- What it does: leads four wires out of a stepper motor's rear bell, keeps them off the metal edges and shuts the opening against dust and chips.
- Datum: the bell's seating face on the stator, and the shaft axis.
- Opening: a notch in the bell's side wall, open at the datum, about 12 mm wide and 10 mm deep, narrowing 3° a side. The wall is about 1 mm thick, with its outer face 28.2 mm from the axis. Behind it a rebate is 15 mm wide and 7 mm deep.
- Stator: closes the open side of the notch when the motor is screwed together.
- Inside: a plastic rim stands up to 25.85 mm from the axis.
- Leads: 1.75 mm across, 2.5 mm apart in one row, 8.2 mm from the datum. Pulls are taken elsewhere.
- Warmth: up to 90 °C.
- 200,000 a year.

A soft plug can both seal the notch and hold itself in it, so this is NBR rubber, moulded in one piece.

The body copies the notch, 3° flanks included, and wedges into it. It stands 1.15 mm proud of the seating face. When the stator closes the notch it squeezes the 11.15 mm height by about a tenth, which seals the last side without a fastener.

Lips on both sides of the wall stop the grommet from sliding in or out. The inner one fills the rebate and ends 25.9 mm from the axis, just clear of the rim. The outer one is 1.5 mm thick and 15 mm wide, and covers the edge of the notch at the sides and bottom.

The four holes are 1.5 mm for 1.75 mm leads, so the rubber grips each one. A small countersink outside helps the leads in.

CAD program (FreeCAD, mm):

```python
"""Grommet. Fills the rear bell's notch, with a lip on each side of the wall, and is squeezed by the stack."""

import math

import FreeCAD as App
import Part
from FreeCAD import Vector

FRAME = 56.4
EDGE = 0.3
YOKE = 25.7
CORE_DRAFT = 3
REAR_ROOM_DEPTH = 10
NOTCH_WIDTH, NOTCH_WALL, NOTCH_REBATE, REBATE_DEPTH = 12, 1, 1.5, 7
RIM_HEIGHT = 6.3
BOARD_THICK = 1
LEAD_D = 1.75
LEAD_GRIP_D = 1.5
LEAD_PITCH = 2.5
LEAD_LEVEL = RIM_HEIGHT + BOARD_THICK + LEAD_D / 2
GROMMET_LIP, GROMMET_SQUEEZE = 1.5, 1.15
LEADS = [side * (lane + 0.5) * LEAD_PITCH for side, lane in ((-1, 1), (-1, 0), (1, 0), (1, 1))]


def rectangle(x1, x2, width, z):
    y = width / 2
    return Part.makePolygon([Vector(x1, -y, z), Vector(x2, -y, z), Vector(x2, y, z), Vector(x1, y, z), Vector(x1, -y, z)])


def lead_notch():
    # Rebated inside for the grommet's inner lip
    inner, step, outer = YOKE - 1, FRAME / 2 - NOTCH_WALL, FRAME / 2 + 2
    parts = []
    for end, width, depth in ((outer, NOTCH_WIDTH, REAR_ROOM_DEPTH), (step, NOTCH_WIDTH + 2 * NOTCH_REBATE, REBATE_DEPTH)):
        draft = (GROMMET_SQUEEZE + depth) * math.tan(math.radians(CORE_DRAFT))
        top = rectangle(inner, end, width, GROMMET_SQUEEZE)
        bottom = rectangle(inner + draft, end - draft, width - 2 * draft, -depth)
        parts.append(Part.makeLoft([bottom, top], True, True))
    return parts[0].fuse(parts[1]).removeSplitter()


inner, outer = YOKE + 0.2, FRAME / 2
grommet = lead_notch().common(
    Part.makeBox(outer - inner, FRAME, FRAME, Vector(inner, -FRAME / 2, GROMMET_SQUEEZE - FRAME))
)

lip_width = NOTCH_WIDTH + 2 * GROMMET_LIP
lip_bottom = -REAR_ROOM_DEPTH - GROMMET_LIP
lip = Part.makeBox(GROMMET_LIP, lip_width, GROMMET_SQUEEZE - lip_bottom, Vector(outer, -lip_width / 2, lip_bottom))
corners = [
    e for e in lip.Edges
    if e.CenterOfMass.z < lip_bottom + 0.01 and abs(e.CenterOfMass.y) > lip_width / 2 - 0.01
]
lip = lip.makeFillet(GROMMET_LIP, corners)
grommet = grommet.fuse(lip).removeSplitter()

# Holes that grip the leads, each with a lead-in
sink_radius = LEAD_GRIP_D / 2 + EDGE
sink_depth = sink_radius / math.tan(math.radians(60 / 2))
for y in LEADS:
    start = Vector(outer + GROMMET_LIP, y, -LEAD_LEVEL)
    grommet = grommet.cut(Part.makeCylinder(LEAD_GRIP_D / 2, FRAME / 2, start + Vector(1, 0, 0), Vector(-1, 0, 0)))
    grommet = grommet.cut(Part.makeCone(sink_radius, 0, sink_depth, start, Vector(-1, 0, 0)))

result = grommet
Part.show(result)
```
